This hollow shaft links motor, brake and gear in a robot joint at 3,030 rpm, with up to 1.7 Nm from the brake; 1,500 are made a year. Along the axis, from the front face of the front bearing (z = 0, rear positive), it carries a gear cam with a 26 mm bore, chamfered 0.7, at −7.4 to −1.2, the 30 mm front bearing at 0 to 4, a rotor with a 25.5 mm bore at 15.5 to 20, a spacer sleeve bored 25.6 at 20 to 26.6, a 25 mm rear bearing at 26.6 to 30.6, and behind that a brake hub bored 24 with two flats 23 apart, up to 33.4. Grease seals for 25 and 28 mm shafts touch it at −9.2 and 6.8; a 20.06 mm tube runs through it, and a 22.2 mm collar round that tube reaches in from the front to −8.2, with a wall at −12.2.

Seal lips and press fits decide the material more than torque does. At the flats the wall is thinnest, 0.98 mm, and 1.7 Nm gives only 1,700/(2π × 11² × 0.98) = 2.3 MPa.

I turn 42CrMo4, mill the flats, induction harden both seal tracks and grind all seats in one holding, so that bearings, rotor and cam share one axis.

- The 21 mm bore clears the tube by 0.47. It opens to 22.8 at the front, 0.3 clear of the collar.
- A 32.2 mm collar, 1.2 wide, separates cam and front bearing and stops both.
- Behind the front bearing the shaft steps down to 28, then 25.55, then 25.01, so rotor and rear bearing slide on from the rear. The 28 mm step stops the rotor and, through the spacer, the rear bearing.
- Press fits are 0.03 for the cam and 0.05 for the rotor.
- The hub's seat is 0.05 under size for adhesive.

The model, in CadQuery:

```python
"""Motor shaft. Here z = 0 is the joint's output face, 14.7 in front of the brief's datum; z points to the rear in both."""

import cadquery as cq

bond = 0.05
bearing_grip = 0.01
cam_grip = 0.03
yoke_grip = 0.05
wave_bottom = 7.3
wave_top = 13.5
cam_bore = 26
front_bearing, front_bearing_z = (30, 37, 4), 14.7  # 6706
rear_bearing, rear_bearing_z = (25, 32, 4), 41.3  # 6705
shaft_seal = (28, 35, 4)
tube_seal, tube_seal_z = (25, 32, 4), 2.5
front_bearing_top, rear_bearing_top = front_bearing_z + front_bearing[2], rear_bearing_z + rear_bearing[2]
flange_hub_top = tube_seal_z + tube_seal[2]
shaft_bottom, shaft_top, shaft_bore, shaft_mouth_d, yoke_seat_d, collar_d = 3.2, 48.1, 21, 22.8, 25.5, 32.2
front_journal_d, rear_journal_d = front_bearing[0] + bearing_grip, rear_bearing[0] + bearing_grip  # k5
front_journal_top, rear_journal_z = front_bearing_top + 0.4, rear_bearing_z - 0.3
collar_root = 0.5  # the collar's foot is eased for the quench
hub_seat_d = 24
hub_flats = 23
hub_seat_z = rear_bearing_top - 0.2
yoke_bottom = 30.2


def corners(profile):
    """The (radius, z) corners of a profile that is given as (diameter, z) or (diameter, z, chamfer)."""
    points = [cq.Vector(p[0] / 2, p[1]) for p in profile]
    out = []
    for k, (point, given) in enumerate(zip(points, profile)):
        sides = (points[k - 1], points[(k + 1) % len(points)])
        out += [point + (side - point).normalized() * given[2] for side in sides] if len(given) > 2 else [point]
    return [(p.x, p.y) for p in out]


shaft_profile = [
    (shaft_mouth_d, shaft_bottom), (tube_seal[0], shaft_bottom, 0.5), (tube_seal[0], wave_bottom),
    (cam_bore + cam_grip, wave_bottom, 0.3), (cam_bore + cam_grip, wave_top, collar_root), (collar_d, wave_top, 0.2), (collar_d, front_bearing_z, 0.2),
    (front_journal_d, front_bearing_z), (front_journal_d, front_journal_top, 0.3), (shaft_seal[0], front_journal_top),
    (shaft_seal[0], yoke_bottom, 0.5), (yoke_seat_d + yoke_grip, yoke_bottom), (yoke_seat_d + yoke_grip, rear_journal_z - 0.3),
    (rear_journal_d, rear_journal_z), (rear_journal_d, hub_seat_z, 0.3), (hub_seat_d - bond, hub_seat_z),
    (hub_seat_d - bond, shaft_top, 0.3), (shaft_bore, shaft_top, 0.2), (shaft_bore, wave_bottom + 0.5), (shaft_mouth_d, flange_hub_top + 0.4)]

shaft = cq.Workplane("XZ").polyline(corners(shaft_profile)).close().revolve(360, (0, 0, 0), (0, 1, 0))

flat_x = (hub_flats - bond) / 2
flat_cuts = (
    cq.Workplane("XY", origin=(0, 0, hub_seat_z))
    .pushPoints([(flat_x + 1, 0), (-flat_x - 1, 0)])
    .rect(2, 12)
    .extrude(6)
)

result = shaft.cut(flat_cuts)
```
